This is one half of a ring of lights, 104 mm inside and 110 outside, that spins round a toy drone at 900 rpm; light must pass through it. From the ring's centre, with the shaft at 0 and 180 degrees and the seam as zero height, it meets a 3.55 mm shaft ending at 49 mm, its 4 mm sleeves ending at 45, 1 x 8 mm cross pins centred at 47, square to the seam, contact clips with 1.3 mm holes at 42.9, seated at height 4, and a 4.5 mm wide light strip between radii 52.8 and 53.8. The other half brings 1.2 mm screws reaching 3.2 mm in (radius 50.7, 32.5 degrees either side of the shaft), 1 x 1.2 mm dowels (radius 51.7, 63 degrees) and lugs 1.2 high, 0.45 proud, outside at every 90 degrees and inside at 90 and 270; 200,000 a year.

Natural polypropylene lets the light through and survives knocks, and one mould pulling square to the seam can form the whole half.

The rim is a channel with 0.75 mm walls and a 0.8 mm roof. Its 1.5 mm width holds the strip with its lamps. Half-barrel hubs, 10.6 mm across with 0.8 mm walls, enclose the shaft ends and clips. Honeycomb webs, 0.7 mm thick and 1.5 mm high, tie hub to rim with little mass.

In each hub a 2.8 mm boss supports the shaft and takes the cross pin in a blind 1.06 mm hole, so the pin drives the ring and cannot drop through. A 1.2 mm peg holds each clip in place.

The screws form their threads in 0.95 mm pilots, 3.7 mm deep, in pegs 4.4 mm tall, since the rim alone is too shallow. Six loops, 1 mm thick, snap over the lugs with a bite of 0.28 to 0.33 mm and hold the seam between the screws.

CAD program (build123d, mm):

```python
"""Ring bottom, drawn upside down: the seam is z = 0, and the half rises from it."""

from math import cos, radians, sin, tan
from build123d import *

DRAFT = 0.5
LEAN = tan(radians(DRAFT))
BASE = (Align.CENTER, Align.CENTER, Align.MIN)
LOOP_T = 1
LOOP_GAP = 0.1
LOOP_W = 4.4
LOOP_WINDOW = 2.4
LATCH_PLAY = 0.15
SLIP = 0.06
RING_D, RING_T, RING_H, RING_WALL, RING_ROOF, RING_EDGE_R = 110, 3, 6.4, 0.75, 0.8, 0.8
RING_OUT, RING_IN = RING_D / 2, RING_D / 2 - RING_T
HUB_D, HUB_FLAT, HUB_IN, HUB_OUT, HUB_WALL, HUB_END_T, HUB_EDGE_R = 10.6, 5, 40, 53.7, 0.8, 1, 0.9
HUB_VENTS, LOWER_VENTS, HUB_EYE_AT = ((46.2, 3.5), (48.5, 3.5), (50.8, 3.5)), ((42.2, 2.7), (44, 2.7)), (42.8, 3)
HUB_VENT_L, HUB_VENT_W, HUB_EYE_D = 1.6, 1.1, 2
CELL_SIDE, WEB_T, WEB_H, WEB_FIRST, WEB_SKEW = 3.7, 0.7, 3, (43.7, 5.6), -9
RING_SCREW_R, RING_SCREW_ANGLE, RING_BOSS_D, RING_PEG_D, RING_PEG_H, RING_SCREW_Z = 50.7, 32.5, 3.9, 3, 4.4, 0.8
DOWEL_R, DOWEL_ANGLE, DOWEL_BOSS_D, DOWEL_D, DOWEL_H = 51.7, 63, 2.6, 1, 1.2
RING_LUG_H, RING_LOOP_TOP, RING_LOOP_ROOT = 1.2, 2.5, 2.2
HUB_FLOOR = HUB_FLAT - HUB_END_T
SHAFT_D = 4
CORE_D = 3.55
CROSS_PIN_X = 47
PIN_D = 1
PIN_L = 8
CLIP_X = 42.9
CLIP_PEG_D = 1.2
SCREW_D = 1.2
SCREW_L = 4
PILOT_D = 0.95
POST_D = 2.8


def polar(r, angle, centre=(0, 0)):
    return centre[0] + r * cos(radians(angle)), centre[1] + r * sin(radians(angle))


RING_SCREWS = [polar(RING_SCREW_R, a + side * RING_SCREW_ANGLE) for a in (0, 180) for side in (1, -1)]
RING_DOWELS = [polar(DOWEL_R, a + side * DOWEL_ANGLE) for a in (0, 180) for side in (1, -1)]
RING_LATCHES = [(RING_OUT, 1, a) for a in (0, 90, 180, 270)] + [(RING_IN, -1, a) for a in (90, 270)]  # face, outward or inward, angle


def turned(profile, arc=360):
    """A profile of (radius, height) revolved about Z; a part of a turn lies evenly about +X."""
    with BuildPart() as body:
        with BuildSketch(Plane.XZ.rotated((0, 0, -arc / 2 if arc < 360 else 0))):
            Polygon(*profile, align=None)
        revolve(axis=Axis.Z, revolution_arc=arc)
    return body.part


def prism(profile, width):
    """A profile of (x, z), extruded evenly to both sides along Y."""
    with BuildPart() as body:
        with BuildSketch(Plane.XZ):
            Polygon(*profile, align=None)
        extrude(amount=width / 2, both=True)
    return body.part


def block(xs, ys, zs):
    return Solid.make_box(abs(xs[1] - xs[0]), abs(ys[1] - ys[0]), abs(zs[1] - zs[0]), Plane((min(xs), min(ys), min(zs))))


def post(d, z0, z1):
    """A drafted post that stands on z0 and is d across at z1."""
    root = d / 2 + abs(z1 - z0) * LEAN
    return turned([(0, z0), (root, z0), (d / 2, z1), (0, z1)])


def pilot(z, depth):
    """A screw's pilot hole with its lead-in, down from z."""
    return turned([(0, z), (SCREW_D / 2, z), (PILOT_D / 2, z - 0.2), (PILOT_D / 2 - depth * LEAN, z - depth), (0, z - depth)])


def pin_hole(d, mouth, floor):
    """A blind hole with its lead-in."""
    lead = 0.15 if floor > mouth else -0.15
    return turned([(0, mouth), (d / 2 + 0.15, mouth), (d / 2, mouth + lead), (d / 2, floor), (0, floor)])


def loop_window(catch, root):
    """The opening of a loop, as seen from outside, with the seam at y = 0."""
    half = LOOP_WINDOW / 2
    with BuildSketch() as window:
        Polygon((-half, catch), (half, catch), (half + 0.06, root), (-half - 0.06, root), align=None)
    return window.sketch


def loop_front(root, catch, end):
    """The U of a loop, drafted both ways from the seam."""
    half = LOOP_W / 2
    with BuildSketch() as front:
        Polygon((-half + 0.04, end), (half - 0.04, end), (half, 0), (half - 0.04, root), (-half + 0.04, root), (-half, 0), align=None)
        fillet(front.vertices().group_by(Axis.Y)[-1 if end > 0 else 0], 0.9)
        add(loop_window(catch, root), mode=Mode.SUBTRACT)
    return front.sketch


def loop_side(face, way, root, end, thick=LOOP_T):
    """The section of a loop outside the face x = face, which looks along way."""
    inner, outer, up = LOOP_GAP, LOOP_GAP + thick, 1 if end > 0 else -1
    corners = [(-0.3, root), (0.2, root), (outer - 0.02, root / 2), (outer, 0), (outer - 0.03, end), (inner + 0.25, end), (inner + 0.03, end - up * 0.3), (inner, 0), (-0.3, 0)]
    return [(face + way * x, z) for x, z in corners]


def loop(face, way, root, catch, end):
    """A U-shaped latch. It grows from z = root, crosses the seam at z = 0 and catches with its bar between catch and end."""
    with BuildPart() as latch:
        add(prism(loop_side(face, way, root, end), 2 * LOOP_W))
        with BuildSketch(Plane.YZ.offset(face)):
            add(loop_front(root, catch, end))
        extrude(amount=2, both=True, mode=Mode.INTERSECT)
    return latch.part


def honeycomb():
    """The web on one side of one hub."""
    pitch = 2 * CELL_SIDE * cos(radians(30))
    inner_row = [polar(k * pitch, 90 + WEB_SKEW, WEB_FIRST) for k in range(4)]
    outer_row = [polar(pitch, 30 + WEB_SKEW, at) for at in inner_row[:3]]
    first_gap = [polar(pitch, WEB_SKEW - 30, WEB_FIRST)]
    with BuildSketch() as web:
        with Locations(*inner_row, *outer_row[:2], *first_gap):
            RegularPolygon((pitch + WEB_T) / 2, 6, major_radius=False, rotation=WEB_SKEW)
        with Locations(*inner_row, *outer_row):
            RegularPolygon((pitch - WEB_T) / 2, 6, major_radius=False, rotation=WEB_SKEW, mode=Mode.SUBTRACT)
        Circle(RING_IN + RING_WALL / 2, mode=Mode.INTERSECT)
        with Locations((0, HUB_D / 2 - HUB_WALL + 0.1)):
            Rectangle(RING_D, RING_D, align=(Align.MIN, Align.MIN), mode=Mode.INTERSECT)
    return web.sketch


def half_round(radius, x0, x1, flat=HUB_D, edge=0.0):
    """The upper half of a barrel along X, with drafted and rounded ends, cut flat at that height."""
    lean = 1.2 * HUB_D * LEAN
    with BuildPart() as body:
        with Locations(((x0 + x1) / 2, 0, 0)):
            Cylinder(radius, x1 - x0 + 2, rotation=(0, 90, 0))
        add(prism([(x0 - lean, -HUB_D), (x1 + lean, -HUB_D), (x1 - lean, HUB_D), (x0 + lean, HUB_D)], 2 * HUB_D), mode=Mode.INTERSECT)
        if edge:
            fillet(body.edges().filter_by(GeomType.LINE, reverse=True), edge)
        add(block((x0 - 1, x1 + 1), (-HUB_D, HUB_D), (0, flat)), mode=Mode.INTERSECT)
    return body.part


def hub_room():
    return half_round(HUB_D / 2 - HUB_WALL, HUB_IN + HUB_END_T, RING_IN + RING_WALL + 0.2, HUB_FLOOR)


def ring_channel():
    """The room of the LED strip"""
    high = RING_H / 2 - RING_ROOF
    inner, outer = RING_IN + RING_WALL, RING_OUT - RING_WALL
    with BuildPart() as channel:
        with BuildSketch(Plane.XZ) as profile:
            Polygon((inner, -0.5), (outer, -0.5), (outer, 0), (outer - high * LEAN, high), (inner + high * LEAN, high), (inner, 0), align=None)
            fillet(profile.vertices().group_by(Axis.Y)[-1], 0.1)
        revolve(axis=Axis.Z)
    return channel.part


def ring_half(core_face, vents, eyes=False):
    """Channel, webs and hubs. core_face is the height above the seam of the shaft's side that this half rests on; eyes adds round holes to the hubs, which only the other half has."""
    high, lean = RING_H / 2, RING_H / 2 * LEAN
    with BuildPart() as half:
        with BuildSketch(Plane.XZ) as profile:
            Polygon((RING_IN, 0), (RING_OUT, 0), (RING_OUT - lean, high), (RING_IN + lean, high), align=None)
            fillet(profile.vertices().group_by(Axis.Y)[-1], RING_EDGE_R)
        revolve(axis=Axis.Z)
        with BuildSketch():
            add(honeycomb())
            mirror(about=Plane.XZ)
            mirror(about=Plane.YZ)
        extrude(amount=WEB_H / 2)
        with Locations(*RING_DOWELS):
            add(post(DOWEL_BOSS_D, 0, high - 0.2))
        with BuildPart(mode=Mode.PRIVATE) as hub:
            add(half_round(HUB_D / 2, HUB_IN, HUB_OUT, HUB_FLAT, HUB_EDGE_R))
            add(half_round(SHAFT_D / 2 + 0.05, HUB_IN - 1, HUB_IN + 2), mode=Mode.SUBTRACT)
            with BuildSketch():
                with Locations(*vents):
                    SlotOverall(HUB_VENT_L, HUB_VENT_W, rotation=90)
                if eyes:
                    with Locations(HUB_EYE_AT):
                        Circle(HUB_EYE_D / 2)
                mirror(about=Plane.XZ)
            extrude(amount=HUB_D, mode=Mode.SUBTRACT)
        with BuildPart(mode=Mode.PRIVATE) as boss:  # takes the end of the cross pin
            add(post(POST_D, HUB_FLAT - HUB_END_T / 2, core_face + 0.05))
        with PolarLocations(0, 2):
            add(hub.part)
            add(hub_room(), mode=Mode.SUBTRACT)
        with PolarLocations(CROSS_PIN_X, 2):
            add(boss.part)
            add(pin_hole(PIN_D + SLIP, core_face + 0.05, PIN_L / 2 + 0.1), mode=Mode.SUBTRACT)
        add(ring_channel(), mode=Mode.SUBTRACT)
    return half.part


with BuildPart() as half:
    add(ring_half(CORE_D / 2, HUB_VENTS + LOWER_VENTS))
    add([Rot(Z=angle) * loop(face - (way < 0) * 0.05, way, RING_LOOP_ROOT, -RING_LUG_H - LATCH_PLAY, -RING_LOOP_TOP) for face, way, angle in RING_LATCHES])
    with Locations(*RING_DOWELS):
        Cylinder(DOWEL_D / 2 + 0.05, DOWEL_H + 0.6, align=BASE, mode=Mode.SUBTRACT)
    with Locations(*RING_SCREWS):
        add(post(RING_BOSS_D, 0, WEB_H / 2 + 0.3))
        add(post(RING_PEG_D, 0, RING_PEG_H))
        add(pilot(0, SCREW_L - RING_SCREW_Z + 0.5), rotation=(180, 0, 0), mode=Mode.SUBTRACT)
    with PolarLocations(CLIP_X, 2):  # a peg for each clip, which the sleeve keeps on it
        add(post(CLIP_PEG_D, HUB_FLOOR + 0.2, SHAFT_D / 2 + 0.3))

result = half.part
```
